A small pipe robot needs 160 wheel rims a year, each with a rubber tyre of 140 mm outside, 100 mm inside and 34 mm wide cured onto it. The rim mounts on a spacer whose flat outer face is the datum: the spacer has a central socket 40 mm across and 7 mm deep, and two 6 mm pins that stand 8.5 mm proud, 26.5 mm either side of the centre. One M8 x 70 socket screw holds the wheel; it must enter 12 mm into the axle, whose end lies 39 mm behind the datum, and its head may not stand beyond the tyre. Up to 30 N m passes from spacer to wheel, in sewage and grit.

The screw fixes the hub's depth: 70 − 39 − 12 puts the seat of its head 19 mm in front of the spacer's face. A 16 mm counterbore takes the head, which ends 7 mm behind the tyre's outer face, clear of the pipe wall.

The rim is round apart from two holes, so I turn it from 6061 bar and drill the pin holes on a mill. A spigot of 39.94 mm, 6 mm long, centres it in the socket and stops 1 mm short of its floor, so the flat faces meet.

The pins carry the torque: 30 N m over 53 mm is 566 N on each, about 12 MPa in the aluminium. Their holes are 6.1 mm wide and 10 mm deep with a small lead-in, so the wheel slides on by hand. The outer face is dished 5 mm inside a 6 mm edge.

CAD program (CadQuery, mm):

```python
"""Rim. z runs outward along the axle from the middle of the robot; the spacer's outer face, the datum, lies at z = 131."""

import cadquery as cq

SIDES = (-1, 1)
DRILL_POINT = 0.18  # height of a 140 degree point, in diameters


def turned(section):
    return cq.Workplane("XZ").polyline(section).close().revolve(360, (0, 0, 0), (0, 1, 0))


def blind(z, d, depth, lead_in):
    """A drilled hole going up from z, with a chamfered mouth and a pointed end."""
    return turned([(0, z), (d / 2 + lead_in, z), (d / 2, z + lead_in), (d / 2, z + depth), (0, z + depth + DRILL_POINT * d)])


TYRE_IN = 131
TYRE_OUT = 165
RIM_D = 100
DRIVE_PINS = [(0, s * 26.5) for s in SIDES]
HUB_R = 20
WHEEL_BOLT_SEAT = 150
RIM = [(4.5, 125), (HUB_R - 0.03 - 0.8, 125), (HUB_R - 0.03, 125 + 0.8), (HUB_R - 0.03, TYRE_IN), (RIM_D / 2, TYRE_IN), (RIM_D / 2, TYRE_OUT),
       (44, TYRE_OUT), (39, 160), (22, 160), (19, 158), (8 + 0.5, 158), (8, 158 - 0.5),
       (8, WHEEL_BOLT_SEAT), (4.5, WHEEL_BOLT_SEAT)]

rim = turned(RIM)
for x, y in DRIVE_PINS:
    rim = rim.cut(blind(TYRE_IN, 6.1, 10, 0.5).translate((x, y, 0)))

result = rim
```
